The upper housing of a bench instrument carries a turntable, a post and a swinging drive, and keeps buffer spills off the electrics. Datum: bench level under the turntable's axis; x rearward, z up, mm.
- Spindle: foot bored 43.3, seated at z 79; three M3 screws at radius 29.5, at 90, 210 and 330°; 57 N down.
- Post at (120, −118): spigot 12 × 29, shoulder at z 81, M6 screw from below; 7.4 N m.
- Drive: M5 pivot at (125.7, 80.5, 63.4), M3 spring anchor at (47.2, 47.2, 70.8). Its 13 mm neck rises at (103.1, 103.1) and swings outward 15° about the pivot.
- M4 pillars at x −112 and 78, y ±125.5, z 67.2; M4 earth screw at (70, −30, 67.2), with its tag on bare metal.
- Key panel, 265 wide, leaning back 16°; top edge at x −136, z 75.7, under 3 mm foam.
- Connector panel at x 120, y −104 to 67, top z 72.
- 11 mm hose leaves toward −y at z 73.
- 2,500 a year.

So many seats at different heights must agree with each other that one casting is the natural answer, and 2,500 a year pays for a die. It is A380 with 2.5 mm walls and 1.5° of draft outside, painted. The earth boss's end face and thread are kept free of paint, which would insulate the earth tag from the housing.

The post's 7.4 N m acts over a 29 mm spigot, a couple of roughly 380 N. So the socket is 30 mm deep, reamed to 12 mm, and two ribs tie its boss to the outer walls. The extra millimetre of depth lets the post's shoulder seat.

A pilot 43 mm across and 3 mm high centres the spindle. The M3 holes round it are blind, in bosses that reach down to z 69, so spills can't follow the screws.

The drive's neck passes a slot 14.4 mm wide, ringed by a kerb 2 mm high. Behind the front opening, a groove 3.4 mm wide catches the key panel's top edge and holds the foam. The hose lies in an open trough with drafted sides.

The model, in CadQuery:

```python
"""Cover."""

import math
import cadquery as cq


def sin(degrees):
    return math.sin(math.radians(degrees))


def cos(degrees):
    return math.cos(math.radians(degrees))


def tan(degrees):
    return math.tan(math.radians(degrees))


def polar(radius, degrees):
    return radius * cos(degrees), radius * sin(degrees)


def spot(place, x=0, y=0, z=0):
    """Where a point of a placed piece lies."""
    return (place * cq.Location((x, y, z))).toTuple()[0]


FRONT, REAR, HALF_WIDTH = -160, 141, 141
RIM_Z, DECK_Z = 3, 79
FRONT_SLOPE, COVER_DRAFT, COVER_EDGE = 16, 1.5, 2
COVER_WALL, BOSS_DRAFT = 2.5, 3
UNDER_DECK = DECK_Z - COVER_WALL
RECESS_Y, RECESS_TOP, RECESS_DRAFT = (-100, 63), 66, 1.6
TROUGH_R, TROUGH_DRAFT, TROUGH_EDGE = 6, 8, 1.5
POST_XY, POST_BOSS_D, POST_BOSS_Z = (120, -118), 19, 81
SOCKET_D = 12
SOCKET_DEPTH = 30
PILOT_D, PILOT_HEIGHT = 43, 3  # locates the spindle
SLOT_WIDTH, SLOT_OVERRUN, KERB = 14.4, 0.8, (2, 2)  # the kerb stands higher than a puddle, and keeps spills out of the slot
SHEET = 1.21
TRAY_Z = 6
TRAY_TOP = TRAY_Z + SHEET
SCREW_Y, PILLAR_X, PILLAR_LENGTH = 125.5, (-112, 78), 60
PILLARS, PILLAR_TOP = [(x, side * SCREW_Y) for x in PILLAR_X for side in (-1, 1)], TRAY_TOP + PILLAR_LENGTH
FRONT_INSIDE = FRONT + COVER_WALL / cos(FRONT_SLOPE)
OPENING_HALF = 130
OPENING_TOP = 74.6
OPENING_BEVEL = 30
PANEL_HALF = 132.5
GASKET_WIDTH = 3.2
GROOVE_TOP = 77.5
GROOVE_X = [FRONT_INSIDE + (OPENING_TOP - RIM_Z) * tan(FRONT_SLOPE) + x for x in (0, GASKET_WIDTH + 0.2)]
GROOVE_RIB, GROOVE_RIB_Z, GROOVE_LEAD_IN = 2.8, 72.5, 1.5  # its back wall leads in a panel that leans by a degree or two
REAR_X = 120
COVER_EARTH_XY = (70, -30)
BOWL_FOOT_R = 139.5
BOWL_DRAFT = 1.7
TRACK_HEIGHT = 18
TRACK_R = BOWL_FOOT_R + TRACK_HEIGHT * tan(BOWL_DRAFT)
SPINDLE_SCREWS = [polar(29.5, a) for a in (90, 210, 330)]
HOSE_D = 11
HOSE_Z = 73.3
HOSE_FALL = 0.7
HOSE_END = 196
ROLLER_D = 12
ROLLER_ANGLE = 45
ROLLER_R = TRACK_R + ROLLER_D / 2 - 0.25  # the spring sinks the rubber so far into the track
CARRIER, CARRIER_Z, PIVOT_ARM, RETRACT = 4.76, 58, 32, 15
DRIVE = cq.Location((*polar(ROLLER_R, ROLLER_ANGLE), CARRIER_Z), (0, 0, ROLLER_ANGLE))
SHOULDER = 25
BUSH_LENGTH = 24.7
BUSH_SEAT = CARRIER + 0.3
PIVOT_BOSS_Z = CARRIER_Z + BUSH_SEAT + SHOULDER - BUSH_LENGTH
NECK_D = 13
ANCHOR_X, ANCHOR_GROOVE, ANCHOR_NECK = -24, 4, 3
CARRIER_SPRING = 7, 0.9, 58  # outside, wire, and fitted length inside the hooks, which pass round the anchors' necks; 9 N on the bowl
ANCHOR_BOSS_Z = CARRIER_Z + CARRIER + 2 * ANCHOR_GROOVE
PIVOT_XY = spot(DRIVE, 0, -PIVOT_ARM)[:2]
ANCHOR_XY = spot(DRIVE, ANCHOR_X - CARRIER_SPRING[2] + ANCHOR_NECK)[:2]


def panel(xs, ys, z):
    """A rectangle between two x and two y."""
    corners = [(xs[0], ys[0], z), (xs[1], ys[0], z), (xs[1], ys[1], z), (xs[0], ys[1], z)]
    return cq.Wire.makePolygon(corners, close=True)


def grown(span, by):
    return span[0] - by, span[1] + by


def about(middle, size):
    return middle - size / 2, middle + size / 2


def block(xs, ys, z, height, taper):
    """A block that starts from a panel at z and narrows by the taper."""
    by = -abs(height) * tan(taper)
    ends = [panel(xs, ys, z), panel(grown(xs, by), grown(ys, by), z + height)]
    return cq.Workplane(obj=cq.Solid.makeLoft(ends, True))


def cone(at, diameter, z, height, taper):
    """A round boss that starts from a disc at z and narrows by the taper."""
    radius = diameter / 2
    return cq.Workplane(obj=cq.Solid.makeCone(radius, radius - height * tan(taper), height, cq.Vector(*at, z)))


def cover_body(inset, bottom):
    """The cover's outer shape, or the room that lies so far inside it."""
    def level(z):
        lean = (z - RIM_Z) * tan(COVER_DRAFT) + inset
        front = FRONT + (z - RIM_Z) * tan(FRONT_SLOPE) + inset / cos(FRONT_SLOPE)
        return panel((front, REAR - lean), (lean - HALF_WIDTH, HALF_WIDTH - lean), z)

    body = cq.Workplane(obj=cq.Solid.makeLoft([level(bottom), level(DECK_Z - inset)], True))
    return body.edges("not <Z").fillet(COVER_EDGE)


def trough(wall):
    """The hose's trough, round at its inner end, grown by that wall."""
    radius, rise = TROUGH_R + wall, 12
    half_width = radius / cos(TROUGH_DRAFT) + rise * tan(TROUGH_DRAFT)
    inner_end = (
        cq.Workplane("XZ")
        .moveTo(0, -radius)
        .threePointArc(polar(radius, -(90 + TROUGH_DRAFT) / 2), polar(radius, -TROUGH_DRAFT))
        .lineTo(half_width, rise)
        .lineTo(0, rise)
        .close()
        .revolve(180, (0, 0, 0), (0, 1, 0))
    )
    run = (
        cq.Workplane("XZ")
        .moveTo(half_width, rise)
        .lineTo(-half_width, rise)
        .lineTo(*polar(radius, TROUGH_DRAFT - 180))
        .threePointArc((0, -radius), polar(radius, -TROUGH_DRAFT))
        .close()
        .extrude(HOSE_END)
    )
    return (
        inner_end.union(run)
        .rotate((0, 0, 0), (1, 0, 0), HOSE_FALL)
        .translate((0, 0, HOSE_Z + TROUGH_R - HOSE_D / 2))
    )


def recess_span(z):
    return grown(RECESS_Y, (UNDER_DECK - z) * tan(RECESS_DRAFT))


def roller_slot(height, taper, rim=0):
    """The slot in the deck: the roller's bush meets its outer end when the carrier is drawn right back."""
    drawn_back = 2 * PIVOT_ARM * sin(RETRACT / 2)
    ends = -SLOT_OVERRUN, drawn_back - (SLOT_WIDTH - NECK_D) / 2
    width = SLOT_WIDTH + 2 * rim
    length = ends[1] - ends[0] + width
    by = -2 * abs(height) * tan(taper)
    return (
        cq.Workplane(cq.Plane(DRIVE))
        .transformed(rotate=(0, 0, -RETRACT / 2), offset=(0, 0, DECK_Z - CARRIER_Z))
        .center(sum(ends) / 2, 0)
        .slot2D(length, width)
        .workplane(offset=height)
        .slot2D(length + by, width + by)
        .loft(ruled=True)
    )


COVER_BOSSES = [(at, 8, PILLAR_TOP, 4, 9) for at in PILLARS + [COVER_EARTH_XY]] + [(PIVOT_XY, 9, PIVOT_BOSS_Z, 5, 12.5), (ANCHOR_XY, 6, ANCHOR_BOSS_Z, 3, 6.4)]
SPINDLE_BOSS_Z, SPINDLE_HOLE_DEPTH = 69, 7.5  # blind, so that nothing drips on the board
TAP_DRILL = {3: 2.5, 4: 3.3, 5: 4.2, 6: 5}
PITCH = {3: 0.5, 4: 0.7, 5: 0.8, 6: 1}


def cover_room():
    """The room inside the cover, less its bosses and ribs."""
    socket_z = POST_BOSS_Z - SOCKET_DEPTH
    room = cover_body(COVER_WALL, RIM_Z - 1).cut(trough(COVER_WALL))
    for y, side in zip(RECESS_Y, (-1, 1)):  # cheeks of the rear recess
        room = room.cut(block((REAR_X + 0.2, REAR + 5), sorted((y, y + side * 6.2)), UNDER_DECK, -(UNDER_DECK - RIM_Z + 1), RECESS_DRAFT))
    face, back = GROOVE_X[1], GROOVE_X[1] + GROOVE_RIB
    groove_rib = (
        cq.Workplane("XZ")
        .polyline([(face - 0.2, DECK_Z), (face, GROOVE_RIB_Z + GROOVE_LEAD_IN), (face + GROOVE_LEAD_IN, GROOVE_RIB_Z), (back - 0.3, GROOVE_RIB_Z), (back, DECK_Z)])
        .close()
        .extrude(HALF_WIDTH, both=True)
    )
    room = room.cut(groove_rib)
    for at, diameter, z in [b[:3] for b in COVER_BOSSES] + [(at, 6.5, SPINDLE_BOSS_Z) for at in SPINDLE_SCREWS] + [(POST_XY, POST_BOSS_D - 1, socket_z)]:
        room = room.cut(cone(at, diameter, z, DECK_Z - z, -BOSS_DRAFT / 2))
    ceiling = room.faces("|Z").filter(lambda f: f.Center().z > UNDER_DECK - 0.1).sort(lambda f: f.Area())[-1]
    room = ceiling.edges("not %BSPLINE").fillet(1)
    for xs, ys in (((0, 25), about(0, 1.8)), (about(0, 1.8), (-25, 0))):  # two ribs tie the post's socket to the walls
        room = room.cut(block(xs, ys, 0, SOCKET_DEPTH, -BOSS_DRAFT / 2).translate((*POST_XY, socket_z + 4)))
    return room


def cover_casting():
    # under the pilot
    hollow = cone((0, 0), PILOT_D - 2 * COVER_WALL, UNDER_DECK, COVER_WALL - 0.2, 10).cut(trough(COVER_WALL + 1.2))

    # for the key panel; the lip above it is bevelled
    bevel = cq.Plane((GROOVE_X[0], 0, OPENING_TOP), (0, 1, 0), (sin(OPENING_BEVEL), 0, cos(OPENING_BEVEL)))
    opening = block((FRONT - 10, GROOVE_X[0] + 1), grown((0, 0), OPENING_HALF), DECK_Z, -DECK_Z, -0.6)
    opening = opening.cut(cq.Workplane(bevel).rect(400, 400).extrude(200))

    def on_trough_mouth(edge):
        at = edge.Center()
        return abs(at.x) < 8 and at.z > 60 and (at.z > DECK_Z - 0.1 or at.y < -137)

    cover = cover_body(0, RIM_Z).cut(trough(0))
    cover = cover.edges().filter(on_trough_mouth).fillet(TROUGH_EDGE)
    cover = cover.cut(cover_room())

    # the post's boss blends into the deck
    rise = POST_BOSS_Z - DECK_Z
    collar = (
        cq.Workplane("XZ", origin=(*POST_XY, 0))
        .moveTo(POST_BOSS_D / 2 + 1.5, DECK_Z)
        .radiusArc((POST_BOSS_D / 2 - 1, POST_BOSS_Z), 1.4 * rise)
        .lineTo(0, POST_BOSS_Z)
        .lineTo(0, DECK_Z)
        .close()
        .revolve(360, (0, 0, 0), (0, 1, 0))
    )
    pilot = (
        cq.Workplane("XZ")
        .polyline([(0, DECK_Z - 2), (PILOT_D / 2 + 2, DECK_Z - 2), (PILOT_D / 2 + 2, DECK_Z), (PILOT_D / 2, DECK_Z), (PILOT_D / 2 - 0.2, DECK_Z + PILOT_HEIGHT), (0, DECK_Z + PILOT_HEIGHT)])
        .close()
        .revolve(360, (0, 0, 0), (0, 1, 0))
        .edges(cq.selectors.RadiusNthSelector(1))
        .fillet(0.6)
    )
    cover = cover.union(collar).union(pilot)
    cover = cover.cut(trough(0)).cut(hollow).cut(opening)
    cover = cover.cut(block(GROOVE_X, grown((0, 0), PANEL_HALF + 0.4), GROOVE_TOP, GROOVE_RIB_Z - GROOVE_TOP, -COVER_DRAFT))
    cover = cover.cut(block((REAR - 8, REAR + 5), recess_span(RECESS_TOP), RECESS_TOP, -RECESS_TOP, -RECESS_DRAFT))
    cover = cover.union(roller_slot(KERB[1], 5, KERB[0]))
    return cover.cut(roller_slot(KERB[1], -5)).cut(roller_slot(-COVER_WALL - 0.5, -5))


def tapped(thread, depth, spare=2):
    """A blind tapped hole that is entered at z = 0 and runs upward."""
    core, full = TAP_DRILL[thread] / 2, depth - spare * PITCH[thread]
    return (
        cq.Workplane("XZ")
        .polyline([(0, 0), (thread / 2, 0), (thread / 2, full), (core, full), (core, depth), (0, depth + core / tan(59))])
        .close()
        .revolve(360, (0, 0, 0), (0, 1, 0))
    )


cover = cover_casting()
cover = cover.cut(cq.Workplane(origin=(*POST_XY, POST_BOSS_Z)).circle(SOCKET_D / 2).extrude(-SOCKET_DEPTH))
for at, _, z, thread, depth in COVER_BOSSES:
    cover = cover.cut(tapped(thread, depth).translate((*at, z)))
for at in SPINDLE_SCREWS:
    cover = cover.cut(tapped(3, SPINDLE_HOLE_DEPTH).rotate((0, 0, 0), (1, 0, 0), 180).translate((*at, DECK_Z)))

result = cover
```
